Design the fitting that joins a removable landing leg to the side of a drone's hull. The datum is the centre of the leg's seat, on the strut's axis.

- The strut is a 22 mm tube, leaning 24.5° from upright with its foot outward. It enters 32 mm past the seat.
- A ring on the strut bears on the seat. Its key, 5 mm wide and 3 mm high, lies across the seat, square to the hull's length, and stops the leg turning.
- A collar with an M30 x 2 internal thread draws the ring home. Its thread reaches 10 mm past the seat.
- The hull's face is centred 27.5 mm inboard and 42.6 mm above. It leans inward 1° above and below that height.
- Four M4 screws hold there, at ±23 mm along the hull and ±6 mm in height.
- A 3 g landing puts 132 N upward on the skid, 127 mm outboard of the hull's face.
- 20,000 a year, outdoors.

The landing load makes 132 × 0.127 = 17 N m at the hull. A slanted tube seat, a thread and a flange have to meet in a small space, which suits a die casting in A380.

The bore tapers by 0.5°, from 22.8 mm at the mouth to 22.2 mm at the bottom. It draws from the die, yet holds the strut closely at its end. A slot 5.3 mm wide across the mouth takes the key. Outside, 11 mm of M30 x 2 thread is cut on the lathe, concentric with the bore.

The flange is 58 x 22 x 6 mm. Levering on its upper edge, the load pulls the two lower screws with 17 / 0.017 m, about 1 kN together. Its back follows the hull's two 1° slopes, so it seats on both.

A web and two gussets join barrel and flange. The thick middle is cored out from the hull's side.

CAD program (CadQuery, mm):

```python
"""Leg socket. The origin is the centre of the leg's seat; z runs up the strut's axis, 24.5 degrees from upright, and x outboard, square to it."""

from math import radians, tan
import cadquery as cq

M4_CLEAR = 4.5
HULL_Z = 274
HULL_X = 63
TUBE_D = 22
SKID_X = 190
SKID_Z = 13
LEG_SPLAY = 24.5
STRUT, SOCKET_MOUTH, SOCKET_D, SOCKET_THREAD_L, SOCKET_WEB, SOCKET_GUSSET_Y = (12, 272), 240, 32, 11, 34, 10
SOCKET_WEB_DRAFT = 3  # of the web's underside, which the die's parting follows
LEG_SCREWS = [(y, z) for y in (23, -23) for z in (6, -6)]
LEG_FLANGE = (58, 22)
LEG_FLANGE_T = 6
THREAD_D = 30


def both(points):
    """Points and their mirror images across the middle plane, in order round an outline."""
    return [*points, *[(-x, y) for x, y in reversed(points)]]


HULL_SIDE = (
    cq.Location((0, 0, -SOCKET_MOUTH))
    * cq.Location((0, 0, 0), (0, 1, 0), LEG_SPLAY)
    * cq.Location((HULL_X - SKID_X, 0, HULL_Z - SKID_Z))
)  # seen from the socket's mouth

crest, depth, lean = THREAD_D, STRUT[1] - SOCKET_MOUTH, 30 * tan(radians(1))

section = [(SOCKET_D / 2 - 0.1, SOCKET_WEB - 1), (SOCKET_D / 2 - 0.1, 44), (SOCKET_D / 2 - 2.1, 54), (SOCKET_D / 2 - 6.1, 58.9)]
web_top = cq.Plane((0, 0, SOCKET_WEB), (0, 1, 0), (tan(radians(SOCKET_WEB_DRAFT)), 0, 1))
web = (
    cq.Workplane("YZ")
    .polyline(both(section)).close()
    .workplane(offset=-16)
    .polyline(both([(y + 0.3, z + 0.3) for y, z in section])).close()
    .loft()
    .intersect(cq.Workplane(web_top).rect(80, 80).extrude(40))
)

# the flange's ends draw both ways from the parting, which crosses them aslant
parting = cq.Plane((LEG_FLANGE_T / 2, 0, 0), (LEG_FLANGE[1], 0, LEG_FLANGE_T), (-LEG_FLANGE_T, 0, LEG_FLANGE[1]))
end = LEG_FLANGE[0] / 2
drawn_end = end - 20 * tan(radians(2))
flange = (
    cq.Workplane("XY", origin=(-1, 0, 0))
    .box(LEG_FLANGE_T + 1, LEG_FLANGE[0] + 2, LEG_FLANGE[1], centered=(False, True, True))
    .intersect(
        cq.Workplane(parting)
        .polyline([(0, -end), (20, -drawn_end), (20, drawn_end), (0, end), (-20, drawn_end), (-20, -drawn_end)]).close()
        .extrude(40, both=True)
    )
)

profile = [(0, 0), (27.6, 0), (crest, 1.5), (crest, SOCKET_THREAD_L - 1.5), (26.8, SOCKET_THREAD_L), (26.8, SOCKET_THREAD_L + 4),
           (SOCKET_D, SOCKET_THREAD_L + 5), (SOCKET_D, 44), (SOCKET_D - 4, 54), (SOCKET_D - 12, 59), (0, 59.5)]
socket = (
    cq.Workplane("XZ")
    .polyline([(d / 2, z) for d, z in profile]).close()
    .revolve(360, (0, 0, 0), (0, 1, 0))
    .union(web)
    .union(flange.val().moved(HULL_SIDE))
)

for y in (SOCKET_GUSSET_Y, -SOCKET_GUSSET_Y):
    gusset = (
        cq.Workplane("XZ", origin=(0, y, 0))
        .polyline([(-11, SOCKET_THREAD_L + 6), (-11, SOCKET_WEB + 1), (-16, SOCKET_WEB + 1)]).close()
        .extrude(1.2, both=True)
    )
    socket = socket.union(gusset)

hull = (
    cq.Workplane("XZ")
    .polyline([(0, 0), (-lean, 30), (-30, 30), (-30, -30), (-lean, -30)]).close()
    .extrude(40, both=True)
)
socket = socket.cut(hull.val().moved(HULL_SIDE))

bore_r, bore_l = (TUBE_D + 0.78) / 2, depth + 0.5
socket = socket.cut(cq.Solid.makeCone(bore_r, bore_r - bore_l * tan(radians(0.5)), bore_l))

# cored from the hull's side
core = both([(10.5, depth + 2.5), (11, 48), (8, 56)])
socket = socket.cut(
    cq.Workplane("YZ", origin=(-20, 0, 0))
    .placeSketch(cq.Sketch().polygon([*core, core[0]]).vertices().fillet(2))
    .extrude(28.5, taper=1)
)
socket = socket.cut(
    cq.Workplane("YZ", origin=(8, 0, 41.5))
    .placeSketch(cq.Sketch().rect(12, 12).vertices().fillet(2))
    .extrude(4, taper=5)
)

# takes the ferrule's keys
ferrule_slot = cq.Workplane("XY").rect(SOCKET_D + 2, 5.3).extrude(3.3, taper=1)
socket = socket.cut(ferrule_slot)

screws = (
    cq.Workplane("YZ", origin=(-1, 0, 0))
    .pushPoints(LEG_SCREWS)
    .circle(M4_CLEAR / 2)
    .extrude(LEG_FLANGE_T + 2)
)
socket = socket.cut(screws.val().moved(HULL_SIDE))

result = socket
```
